Ten litres of pesticide or liquid fertiliser, with a 4.2 kg battery on top: that is this drone tank's load, three times over on landing. Heights are from the ground; y runs forward from the machine's centre.

- Hangs under four level 16 mm feet at x ±149, y ±50, height 180, on M4 screws. Steel sleeves, 8 x 11 mm long, take their preload.
- Filler ring, welded on at y 150, height 262: flange 88 mm, pilot 73.8 mm.
- Outlet ring, welded on below at y 130, height 118: flange 46 mm, pilot 35.8 mm.
- Battery tray, 194 x 160 mm, at height 260, centred on y -55. M4 inserts at x ±88, y -96 and -14. Two 20 mm straps run under it at x ±41.
- Pump on the stern: four M3 inserts, 62 x 24 mm apart.

It must drain fully, and shed hose water from its deck. 2,000 a year.

A closed vessel with hollow ears, at 2,000 a year, suits rotomoulding: one piece, no core, a modest mould. HDPE resists the chemicals and welds to the rings.

The wall is 2.6 mm, with rounded edges so the melt covers them. The floor falls 6° from both ends to the outlet. Two flat stubs give the rings their weld faces, and are opened with hole saws to 74 and 36 mm.

The ears are 11 mm thick, as long as their sleeves, so the steel takes the preload. Their holes are 8.2 mm. A landing puts about 3 x 15 kg x 9.81 / 4 = 110 N on each, under 1 MPa beneath a 16 mm washer.

Two troughs in the deck, 20 mm wide at 5 mm above their rounded bottoms, let the straps pass and fall 2.4° aft to drain it. Pins in the mould form blind holes for the inserts, so none pierces the wall. Each flank also has two M3 bosses, and a recess runs under the stern.

CAD program (CadQuery, mm):

```python
"""Tank."""

import math
import cadquery as cq

M3 = 3
M4 = 4
INSERT_WALL, INSERT_ROOM, M3_INSERT, M4_INSERT = 0.5, 1, 4, 8
LEAD_IN = 0.5
TRACK = 470
LEG_Y = 50
TANK_WALL = 2.6
TANK_Z, TANK_TRIM = 175, 6  # the rim's height amidships, and its fall toward the nose
RIM = [(54, -241), (133, -110), (133, 150), (82, 226)]  # as long as 10 litres need, and centred under the rotors
RIM_RADIUS, TOP_RADIUS, LEDGE, TROUGH_RADIUS, ROOT_RADIUS = 6, 10, 3, 5, 1
TOP_LEANS, BOTTOM_LEANS = (24, 22, 20, 10, 8), (60, 56, 51, 20, 20)
DECK_Z, NOSE_Y, NOSE_FALL = 260, 92, 11
FLOOR_Z, FLOOR_FALL = 120, 6
SUMP_Y = 130
NOTCH_X, NOTCH_Z, NOTCH_W, NOTCH_LEAN = 41, 240, 20, 22
NOTCH_YS, NOTCH_RISE = (-215, 32), 2.4  # they run on under the tray, as its drains and as ways for the straps
TUNNEL_Z, TUNNEL_Y, TUNNEL_W, TUNNEL_LEAN, TUNNEL_FALL = 167, -177, 43, 55, 10
EAR_Z, EAR_H, EAR_W, EAR_X, EAR_RADIUS, TANK_SCREW_X = 180, 11, 36, 163, 5.4, 149
EAR_ROOT, PIN_FLARE = 0.6, 1.2  # the melt gathers round the foot of each pin
EAR_PIN = 7.8
EAR_HOLE = 8.2
FLANK_BOSS, FLANK_BOSS_H, FLANK_BOSS_Z = (26, 12), 3.5, 201
NECK_Y = 150
NECK_STUB_D = 88
NECK_SEAT_Z = 262
NECK_HOLE = 74
SPIGOT_STUB_D = 48
SPIGOT_STUB_H = 8
SPIGOT_STUB_LEAN = 45
SPIGOT_SEAT_Z = 118
SPIGOT_HOLE = 36
PUMP_INSERTS, PUMP_INSERT_UP = (62, 24), 22
TRAY = (194, 160)
INSERT_FLANGE = (8, 0.8)  # flush with the deck: the tray's screw, at 1 N m, clamps the tray on it, and so doesn't draw the insert out of the HDPE
CORD_YS = (-96, -14)
ANCHOR_X = 88


def tan(degrees):
    return math.tan(math.radians(degrees))


def grid(size):
    return [(sx * size[0] / 2, sy * size[1] / 2) for sx in (-1, 1) for sy in (-1, 1)]


def tilted(origin, degrees):
    """A level plane, turned about its x axis."""
    a = math.radians(degrees)
    return cq.Plane(origin, (1, 0, 0), (0, -math.sin(a), math.cos(a)))


def shifted(plane, distance):
    """The plane, moved along its normal."""
    return cq.Plane(plane.origin + plane.zDir * distance, plane.xDir, plane.zDir)


RIM_PLANE = tilted((0, 0, TANK_Z), -TANK_TRIM)
FLOOR_PLANE = tilted((0, SUMP_Y, FLOOR_Z), 180 - FLOOR_FALL)
TANK_EARS = [(sx * TANK_SCREW_X, y) for sx in (1, -1) for y in (LEG_Y, -LEG_Y)]
TRAY_HOLES = [(sx * ANCHOR_X, y) for sx in (1, -1) for y in CORD_YS]


def tank_sides(leans, way, inset=0):
    """The planes of the walls that rise (way 1) or fall (-1) from the rim's edges, normals outward."""
    corners = [cq.Vector(x, y, 0) for x, y in [(-RIM[0][0], RIM[0][1]), *RIM, (-RIM[-1][0], RIM[-1][1])]]
    sides = []
    for a, b, lean in zip(corners, corners[1:], leans):
        along = (b - a).normalized()
        out = cq.Vector(along.y, -along.x, 0)
        middle = (a + b) * 0.5 - out * inset
        for sx in (1, -1) if abs(out.x) > 1e-6 else (1,):
            origin = RIM_PLANE.toWorldCoords((sx * middle.x, middle.y, 0))
            normal = RIM_PLANE.toWorldCoords((sx * out.x, out.y, way * tan(lean))) - RIM_PLANE.origin
            sides.append(cq.Plane(origin, normal=normal))
    return sides


def behind(body, plane):
    """What of a body lies behind the plane."""
    return body.cut(cq.Workplane(plane).rect(8 * TRACK, 8 * TRACK).extrude(4 * TRACK))


def rounded_block(planes, radius):
    """What lies behind all the planes, grown by a radius."""
    block = cq.Workplane().box(2 * TRACK, 2 * TRACK, 2 * TRACK)
    for plane in planes:
        block = behind(block, plane)
    shells = block.solids().shell(radius).val().Shells()
    return cq.Workplane(obj=cq.Solid.makeSolid(max(shells, key=lambda s: s.BoundingBox().DiagonalLength)))


def trough(place, width, lean, length, radius):
    """A rounded cutter with a flat bottom at the place's origin, flanks that lean out, and its end at the place's y = 0."""
    planes = [
        cq.Plane((0, 0, RIM_RADIUS), normal=(0, 0, -1)),
        cq.Plane((0, 0, length / 2), normal=(0, 0, 1)),
        cq.Plane((0, -length, 0), normal=(0, -1, 0)),
        cq.Plane((0, -RIM_RADIUS, RIM_RADIUS), normal=(0, 1, -tan(lean))),
    ]
    planes += [cq.Plane((sx * (width / 2 - RIM_RADIUS), 0, RIM_RADIUS), normal=(sx, 0, -tan(lean))) for sx in (1, -1)]
    return cq.Workplane(obj=rounded_block(planes, radius).val().moved(place))


def placed(shape, places):
    """Copies of a shape at the places."""
    return cq.Workplane().newObject([shape.moved(place) for place in places])


def new_edges(body, *parts):
    """The edges of a body that none of the parts it was made from had: those where the parts meet."""
    old = cq.Compound.makeCompound([edge for part in parts for edge in part.edges().vals()])
    return body.edges().filter(lambda e: cq.Vertex.makeVertex(*e.positionAt(0.5).toTuple()).distance(old) > 1e-3)


def pin_foot(radius, skin):
    """The flare where the skin on a pin meets the skin on the wall, whose outside is z = 0."""
    return cq.Solid.makeCone(
        radius + skin - LEAD_IN / 2, radius + skin + 2 * PIN_FLARE, 2 * PIN_FLARE, cq.Vector(0, 0, -skin - PIN_FLARE))


def insert_pin(d, length, skin):
    """The pin that forms an insert's hole, with the skin that grows on it. Those that stand across the pull are loose, and are drawn before the mould opens."""
    pin = (
        cq.Workplane()
        .cylinder(2 * (length + INSERT_ROOM + skin), d / 2 + INSERT_WALL + skin)
        .faces("<Z").edges().fillet(LEAD_IN + skin)
    )
    if skin:
        pin = pin.union(pin_foot(d / 2 + INSERT_WALL, skin))
    return pin.val()


STERN = shifted(tank_sides(TOP_LEANS, 1, LEDGE + TOP_RADIUS)[0], TOP_RADIUS)
STERN_UP = cq.Vector(1, 0, 0).cross(STERN.zDir * -1)
PUMP_SEATS = [
    cq.Location(cq.Plane(STERN.origin + STERN_UP * (PUMP_INSERT_UP + v) + cq.Vector(u, 0, 0), normal=STERN.zDir))
    for u, v in grid(PUMP_INSERTS)]
FLANK_SEATS = []
for side in tank_sides(TOP_LEANS, 1, LEDGE + TOP_RADIUS)[3:5]:
    wall = shifted(side, TOP_RADIUS)
    for y in (LEG_Y, -LEG_Y):
        start = cq.Vector(0, y, FLANK_BOSS_Z)
        foot = start + cq.Vector((wall.origin - start).dot(wall.zDir) / wall.zDir.x, 0, 0)
        FLANK_SEATS.append(cq.Location(cq.Plane(foot + wall.zDir * FLANK_BOSS_H, normal=wall.zDir)))


def tank_body(skin=0):
    """The tank as a solid, less a skin: facets with rounded edges above and below the rim."""
    deck = [tilted((0, 0, DECK_Z), 0), tilted((0, NOSE_Y, DECK_Z), -NOSE_FALL)]
    under = cq.Plane(RIM_PLANE.origin, normal=RIM_PLANE.zDir * -1)
    floors = [FLOOR_PLANE, tilted((0, SUMP_Y, FLOOR_Z), 180 + FLOOR_FALL)]

    top = rounded_block(
        tank_sides(TOP_LEANS, 1, LEDGE + TOP_RADIUS) + [shifted(p, -TOP_RADIUS) for p in deck] + [shifted(under, TOP_RADIUS)],
        TOP_RADIUS - skin)
    top = behind(top, under)
    bottom = rounded_block(
        tank_sides(BOTTOM_LEANS, -1) + [RIM_PLANE] + [shifted(p, -RIM_RADIUS) for p in floors], RIM_RADIUS - skin)
    tank = new_edges(top.union(bottom), top, bottom).fillet(LEDGE + skin)

    for x in (NOTCH_X, -NOTCH_X):
        place = cq.Location((x, NOTCH_YS[0], NOTCH_Z), (1, 0, 0), NOTCH_RISE) * cq.Location((0, NOTCH_YS[1] - NOTCH_YS[0], 0))
        notch = trough(place, NOTCH_W, NOTCH_LEAN, 2 * TRAY[1], RIM_RADIUS + skin)
        tank = new_edges(tank.cut(notch), tank, notch).fillet(TROUGH_RADIUS - skin)

    place = (
        cq.Location((0, TUNNEL_Y, TUNNEL_Z), (1, 0, 0), -TUNNEL_FALL)
        * cq.Location((0, 0, 0), (0, 1, 0), 180)
        * cq.Location((0, -TUNNEL_Y, 0))
    )
    tunnel = trough(place, TUNNEL_W, TUNNEL_LEAN, 2 * SUMP_Y, RIM_RADIUS + skin)
    tank = new_edges(tank.cut(tunnel), tank, tunnel).fillet(TROUGH_RADIUS - skin)

    ear = (
        cq.Workplane()
        .box(2 * EAR_W - 2 * skin, EAR_W - 2 * skin, EAR_H - 2 * skin)
        .edges("|Z").fillet(TOP_RADIUS - skin)
        .faces("|Z").edges().fillet(EAR_RADIUS - skin)
    )
    ears = placed(ear.val(), [cq.Location((math.copysign(EAR_X - EAR_W, x), y, EAR_Z - EAR_H / 2)) for x, y in TANK_EARS])
    tank = new_edges(tank.union(ears), tank, ears).fillet(EAR_ROOT + skin)

    spread = (FLANK_BOSS[0] - FLANK_BOSS[1]) / 2
    tip = FLANK_BOSS[1] / 2 - skin * FLANK_BOSS_H / (spread + math.hypot(spread, FLANK_BOSS_H))
    boss = cq.Solid.makeCone(tip + 1.2 * spread, tip, 1.2 * FLANK_BOSS_H, cq.Vector(0, 0, -skin - 1.2 * FLANK_BOSS_H))
    tank = tank.union(placed(boss, FLANK_SEATS))

    neck = (
        cq.Workplane(origin=(0, NECK_Y, NECK_SEAT_Z - skin - NECK_STUB_D / 2))
        .cylinder(NECK_STUB_D / 2, NECK_STUB_D / 2 - skin, centered=(True, True, False))
    )
    tank = new_edges(tank.union(neck), tank, neck).fillet(ROOT_RADIUS + skin)
    tank = tank.edges(">Z").fillet(ROOT_RADIUS)

    seat = SPIGOT_STUB_D / 2 - skin * tan(45 - SPIGOT_STUB_LEAN / 2)
    tank = tank.union(cq.Solid.makeCone(
        seat, seat + SPIGOT_STUB_H * tan(SPIGOT_STUB_LEAN), SPIGOT_STUB_H, cq.Vector(0, SUMP_Y, SPIGOT_SEAT_Z + skin)))

    # Pins in the mould grow sleeves through the ears, and blind bosses for the inserts
    tank = tank.cut(cq.Workplane(origin=(0, 0, EAR_Z)).pushPoints(TANK_EARS).cylinder(4 * EAR_H, EAR_PIN / 2 + skin))
    if skin:
        flare = pin_foot(EAR_PIN / 2, skin)
        for end in (flare, flare.mirror("XY", (0, 0, -EAR_H / 2))):
            tank = tank.cut(placed(end, [cq.Location((x, y, EAR_Z)) for x, y in TANK_EARS]))
    tank = tank.cut(placed(insert_pin(M4, M4_INSERT, skin), [cq.Location((x, y, DECK_Z)) for x, y in TRAY_HOLES]))
    tank = tank.cut(
        cq.Workplane(origin=(0, 0, DECK_Z)).pushPoints(TRAY_HOLES).cylinder(2 * INSERT_FLANGE[1], INSERT_FLANGE[0] / 2))
    return tank.cut(placed(insert_pin(M3, M3_INSERT, skin), PUMP_SEATS + FLANK_SEATS))


result = (
    tank_body()
    .cut(tank_body(TANK_WALL))
    .cut(cq.Workplane(origin=(0, NECK_Y, NECK_SEAT_Z)).cylinder(4 * TANK_WALL, NECK_HOLE / 2))
    .cut(cq.Workplane(origin=(0, SUMP_Y, SPIGOT_SEAT_Z)).cylinder(4 * TANK_WALL, SPIGOT_HOLE / 2))
    .cut(cq.Workplane(origin=(0, 0, EAR_Z)).pushPoints(TANK_EARS).cylinder(4 * EAR_H, EAR_HOLE / 2))
)
```
